- Seals an electric cable where it enters the plastic cover of a machine-mounted switch.
- Datum: the outer face of the cover's end wall, on the axis of its 11 mm hole. The wall is 1.8 mm thick.
- Cable: round, 6 to 9 mm across, pushed in from outside by the installer. It is clipped to the machine, so the boot takes no steady pull.
- Inside the wall, two screw columns leave 13.6 mm of width, centred on the hole.
- Outside, a ledge lies 7.8 mm below the axis. Up to 25 mm of length is free.
- Oil mist, coolant splash and dust, to IP65; -10 to +50 °C.
- 200,000 a year.

One piece has to seal against both the hole and any cable from 6 to 9 mm. Nitrile rubber withstands the oil and stretches enough; it is pressed in a mould round a core pin.

The throat is 5.4 mm, so a 6 mm cable stretches it by 0.6/5.4 = 11% and a 9 mm cable by 67%. The mouth opens to 6.8 mm, which leads in a 6 mm cable. A 9 mm cable has to stretch the mouth by 2.2/6.8 = 32% to enter, so the installer pares its end to a cone and soaps it first.

A groove 1.8 mm wide grips the wall. Its neck is 11.5 mm across in the 11 mm hole. With a 9 mm cable filling the bore, the 1.25 mm neck wall is squeezed by 0.25 mm, or 20%. A cable under about 8.3 mm does not touch the bore there: the neck then presses on the hole only because it is 0.5/11.5 = 4% too big for it, and the groove, as wide as the wall, adds no pinch. IP65 at the hole is therefore still open for thin cables and has to be tried with a 6 mm one before the mould is released. The inner flange is 13 mm across, 1 mm more than the hole on every side, and its edge is tapered for pushing through. The outer flange, at 15 mm, clears the ledge by 0.3 mm.

Three grooves round the outside thin the wall to between 1.4 and 1.9 mm, so the boot bends there first.

CAD program (FreeCAD, mm):

```python
"""Cable boot. z runs out from the cover's end wall. The throat stretches over cables of 6 to 9."""

import math

import FreeCAD as App
import Part
from FreeCAD import Vector

WALL = 1.8
BOOT_HOLE = 11
CABLE_D = 9

bore, neck, flange = CABLE_D / 2, BOOT_HOLE / 2 + 0.25, BOOT_HOLE / 2 + 1


def round_corner(before, corner, after, radius):
    """Arc that rounds the corner between two straight sides."""
    u = (before - corner).normalize()
    v = (after - corner).normalize()
    half = u.getAngle(v) / 2
    reach = radius / math.tan(half)
    middle = corner + (u + v).normalize() * (radius / math.sin(half) - radius)
    return Part.Arc(corner + u * reach, middle, corner + v * reach).toShape()


# ribs, rounded at 0.4
ribs = [(7.4, 3.8), (5.2, 5.1), (5.2, 5.9), (6.9, 6), (6.8, 7.9), (4.9, 9.3), (4.9, 10.1),
        (6.5, 10.2), (6.4, 12.1), (4.6, 13.5), (4.6, 14.3), (5.9, 14.4), (4.9, 20.6)]
throat = [(3.4, 20.6), (2.7, 14), (bore, 0)]
# groove and inner flange
inner = [(bore + 0.2, -WALL - 1.6), (flange - 0.8, -WALL - 1.6), (flange, -WALL - 0.8),
         (flange, -WALL), (neck, -WALL), (neck, 0)]
side = [Vector(x, 0, z) for x, z in [(7.5, 0)] + ribs + throat + inner]

edges = []
last = side[0]
for i in range(1, len(side)):
    if i <= len(ribs):
        arc = round_corner(side[i - 1], side[i], side[i + 1], 0.4)
        start, end = arc.valueAt(arc.FirstParameter), arc.valueAt(arc.LastParameter)
        edges += [Part.LineSegment(last, start).toShape(), arc]
        last = end
    else:
        edges.append(Part.LineSegment(last, side[i]).toShape())
        last = side[i]
edges.append(Part.LineSegment(last, side[0]).toShape())

profile = Part.Face(Part.Wire(edges))
boot = profile.revolve(Vector(0, 0, 0), Vector(0, 0, 1), 360)

result = boot
Part.show(result)
```
